Two M5 button-head screws help to hold the knee bracket in the thin cast aluminium wall of an artificial shin. A bare screw would bear on too little metal. Design what goes round each screw to carry the load into the wall.

Measure outward from the axis of the bracket's round front. The bracket's face is at 24.6 mm, with a counterbore round the thread, 9.5 mm wide, down to 24.1. The wall lies from 24.65 to 26.9, where a 10 mm spot face is cut for the 9.5 mm screw head. We will drill the wall to suit your part.

Allow 1 kN along the shin at each screw, reversing at every step, with sweat about. The screw should stay tight even if the casting settles. We use 800 a year.

The wall is only 2.25 mm thick, so bearing decides the diameter. On a 5 mm screw 1 kN gives 1,000/(5 × 2.25) = 89 MPa in the casting; on a 9 mm hole it gives 49. Nine also clears the bracket's 9.5 mm counterbore.

The sleeve is 8.96 mm outside, a close fit in a 9 mm hole, with a 5.1 mm bore for the screw. It runs from the counterbore's floor at 24.1 to 27, so it stands 0.1 proud of the spot face. The screw therefore clamps steel against the bracket, and not the casting, and its tension does not depend on the casting.

The fillet under an M5 button head is up to 5.7 mm across. If the 5.1 mm bore had a sharp outer edge, the head would ride on that edge and could settle. A 0.4 mm chamfer there opens the bore's mouth to 5.9 and lets the head lie flat.

I turn it from stainless 303 bar, which resists sweat and machines easily. The casting is the weaker side: wet with sweat, the bare aluminium of the drilled hole corrodes against stainless steel, and the fit would grow slack. So I fit the sleeve with sealant round its outside, which keeps the sweat out of the hole, and wipe its ends clean, so that the screw still clamps bare steel. A 0.3 mm chamfer on the inner end leads it through the wall and into the counterbore.

CAD program (build123d, mm):

```python
"""Frame sleeve."""

import math
from collections import namedtuple
from build123d import *

Bore = namedtuple("Bore", "at along d depth tap ream flat sink", defaults=(None, False, False, 0))  # tap: size, pitch, depth
UP = (0, 0, 1)
DOWN = (0, 0, -1)
REAM_STOCK, REAM_RUNOUT, POINT = 0.2, 0.6, 140  # drills are 140 degree carbide
RUN = 0.04


def pilot(socket):
    """The drilled hole that a hexagon socket is broached in, with room for its chips."""
    return Bore((0, 0, socket.start), DOWN, round(socket.flats) + (0.05 if socket.flats < 6 else 0.1), socket.start - socket.end + 0.3)


SEAT_R = 24.6
FRONT_FACE = 27
SLEEVE_D, SLEEVE_SEAT = 9, SEAT_R - 0.5  # spreads a front screw's load in the frame's wall; fitted with sealant round it, against corrosion
SLEEVE = [(5.1, SLEEVE_SEAT), (SLEEVE_D - RUN, SLEEVE_SEAT, -0.3), (SLEEVE_D - RUN, FRONT_FACE), (5.1, FRONT_FACE, -0.4)]  # the bore's chamfer clears the fillet under the screw's head


def contour(points):
    """The steps (start, end, signed radius) round an outline; a fourth number bows the edge that arrives at that point."""
    ends = []
    for before, point, after in zip(points[-1:] + points[:-1], points, points[1:] + points[:1]):
        here, size = Vector(*point[:2]), point[2] if len(point) > 2 else 0
        back, on = (Vector(*before[:2]) - here).normalized(), (Vector(*after[:2]) - here).normalized()
        cut = size / math.tan(math.radians(back.get_angle(on)) / 2) if size > 0 else -size
        ends.append((here + back * cut, here + on * cut, math.copysign(max(size, 0), on.cross(back).Z), point[3] if len(point) > 3 else 0))
    steps = [step for (a, b, radius, _), (c, _, _, bow) in zip(ends, ends[1:] + ends[:1]) for step in ((a, b, radius), (b, c, bow))]
    return [((a.X, a.Y), (b.X, b.Y), radius) for a, b, radius in steps if (b - a).length > 1e-6]


def halved(profile):
    return [(d / 2, *rest) for d, *rest in profile]


def outline(points, plane=Plane.XY):
    with BuildSketch(plane) as sketch:
        with BuildLine():
            for start, end, radius in contour(points):
                RadiusArc(start, end, -radius) if radius else Line(start, end)
        make_face()
    return sketch.sketch


def turned(profile, mode=Mode.ADD):
    revolve(outline(halved(profile), Plane.XZ), Axis.Z, mode=mode)


def bore_profile(bore):
    """A hole as its tools leave it: the drill's point, the reamed or tapped length, the countersink."""
    drill, deep = (bore.d - REAM_STOCK, bore.depth + REAM_RUNOUT) if bore.ream else (bore.d, bore.depth)
    mouth, length = (bore.tap[0], bore.tap[2]) if bore.tap else (bore.d, bore.depth)
    points = [(0, 0), *([(bore.sink, 0), (mouth, (bore.sink - mouth) / 2)] if bore.sink else [(mouth, 0)]), (mouth, length)]
    points += [(drill, length), (drill, deep)] if mouth != drill else []
    return points + [(0, deep + (0 if bore.flat else drill / 2 / math.tan(math.radians(POINT / 2))))]


def drilled(bores):
    for bore in bores:
        frame = Plane(bore.at, z_dir=bore.along)
        revolve(outline(halved(bore_profile(bore)), Plane(bore.at, frame.x_dir, -frame.y_dir)), Axis(bore.at, bore.along), mode=Mode.SUBTRACT)


def hexagon(flats, plane=Plane.XY):
    with BuildSketch(plane) as sketch:
        RegularPolygon(flats / 2, 6, major_radius=False)
    return sketch.sketch


def broached(socket):
    drilled([pilot(socket)])
    extrude(hexagon(socket.flats, Plane.XY.offset(socket.end)), socket.start - socket.end, dir=UP, mode=Mode.SUBTRACT)


profile = SLEEVE
bores = ()
socket = None

with BuildPart() as piece:
    turned(profile)
    drilled(bores)
    if socket:
        broached(socket)

result = piece.part
```
